Two clamps, 52 mm apart in height, hold a plasma torch by its round barrel, 34.9 mm across. You're designing the rear half, the same piece for both places; a separate cap closes the front.

From the barrel's axis, y to the rear: the clamp is fixed to a flat steel carrier at y 24.6 by two M4 screws that come through it at x ±13, at the clamp's mid-height, and reach 6 mm in. The cap's two M4 screws stand at x ±27.5 and reach back to y 9.5; its faces end at y −0.5. A sensing wire passes upward in a rubber bush, 5 across, 21.5 from the axis and 26 degrees round from +x towards the rear. The upper clamp also holds two lanyard eyes, M4, at x ±35, y 6.

A knock on the torch's tip can load one clamp with 400 N level before the holder breaks away. Spatter and warmth from the arc. 1,000 a year.

The clamp must hold the barrel parallel to the carrier and take 400 N, or 200 N on each carrier screw if it pulls forward. It is milled from 8 mm 6061 plate: bore and rear face come from one outline, which keeps the axis 24.6 mm from the carrier.

Behind the barrel only 7 mm of metal is left, too little for a blind thread. At x ±13 the barrel curves away and leaves 13 mm, so the M4 threads there can be 7.5 deep.

The front faces stop 0.5 mm behind the axis. With the cap's 0.5 that leaves a 1 mm gap, so the screws grip the barrel before the halves meet. The cap's threads are 10.5 deep.

Ears reach out to x ±41 for the M4 lanyard threads and taper to ±28 at the carrier. A 5 mm hole takes the wire's bush. The threads in the edges are tapped in a jig.

The model, in build123d:

```python
"""Torch clamp. z is the axis of the 34.9 mm barrel."""

import math
from build123d import *

LIFTER_FRONT = -66
SLIDE_PLATE_Y = LIFTER_FRONT - 1
SLIDE_PLATE_T = 6
BREAK_T = 10
BREAK_GAP = 0.4
CARRIER_T = 6
LANYARD_ON_CLAMP = (35, 6)
CLAMP_T = 8
CLAMP_HALF = 41
CLAMP_BACK_HALF = 28
CLAMP_GAP = 0.5
CLAMP_SCREW_X = 13
CAP_SCREW_X = 27.5
TORCH_Y = -114
BARREL_D = 34.9
LEAD_HEADING = 26
WIRE_HOLE = 5
SENSE_R = 21.5
CARRIER_FRONT = SLIDE_PLATE_Y - SLIDE_PLATE_T - BREAK_T - BREAK_GAP - CARRIER_T
PITCH = {3: 0.5, 4: 0.7, 5: 0.8, 6: 1, 8: 1.25, 12: 1}
UP = (0, 0, 1)
RIGHT = (1, 0, 0)
BACK = (0, 1, 0)
FRONT = (0, -1, 0)
UNDER = (Align.CENTER, Align.CENTER, Align.MAX)
SIDES = (-1, 1)


def polar(radius, angle, centre=(0, 0)):
    return (centre[0] + radius * math.cos(math.radians(angle)), centre[1] + radius * math.sin(math.radians(angle)))


def facing(point, out):
    """A place at the point whose z axis looks along out."""
    return Location(Plane(origin=point, z_dir=out, x_dir=BACK if abs(out[0]) > 0.9 else RIGHT if abs(out[0]) < 1e-9 else UP))


def drilled(points, out, d, depth):
    """Holes that go in from the points, on a face that looks along out."""
    with Locations(*[facing(p, out) for p in points]):
        Cylinder(d / 2, depth, align=UNDER, mode=Mode.SUBTRACT)


def tapped(points, out, size, depth):
    """Blind threads, drilled three pitches deeper."""
    drilled(points, out, size, depth)
    drilled(points, out, size - PITCH[size], depth + 3 * PITCH[size])


def rounded(plane, corners):
    """An outline on the plane from its corners (x, y, radius)."""
    with BuildSketch() as outline:
        Polygon(*[c[:2] for c in corners], align=None)
        for x, y, radius in corners:
            if radius:
                fillet(outline.vertices().sort_by_distance((x, y, 0))[0], radius)
    return plane * outline.sketch


back = CARRIER_FRONT - TORCH_Y
half = [(CLAMP_HALF, CLAMP_GAP, 1.5), (CLAMP_HALF, 10, 6), (CLAMP_BACK_HALF, back, 2)]
with BuildPart() as clamp:
    extrude(rounded(Plane.XY, [*half, *[(-x, y, r) for x, y, r in reversed(half)]]), amount=CLAMP_T / 2, both=True)
    Hole(BARREL_D / 2)
    drilled([(*polar(SENSE_R, LEAD_HEADING), CLAMP_T / 2)], UP, WIRE_HOLE, CLAMP_T)  # for the sensing wire
    drilled([(s * LANYARD_ON_CLAMP[0], LANYARD_ON_CLAMP[1], CLAMP_T / 2) for s in SIDES], UP, 4, CLAMP_T)
    tapped([(s * CLAMP_SCREW_X, back, 0) for s in SIDES], BACK, 4, 7.5)
    tapped([(s * CAP_SCREW_X, CLAMP_GAP, 0) for s in SIDES], FRONT, 4, 10.5)

result = clamp.part
```
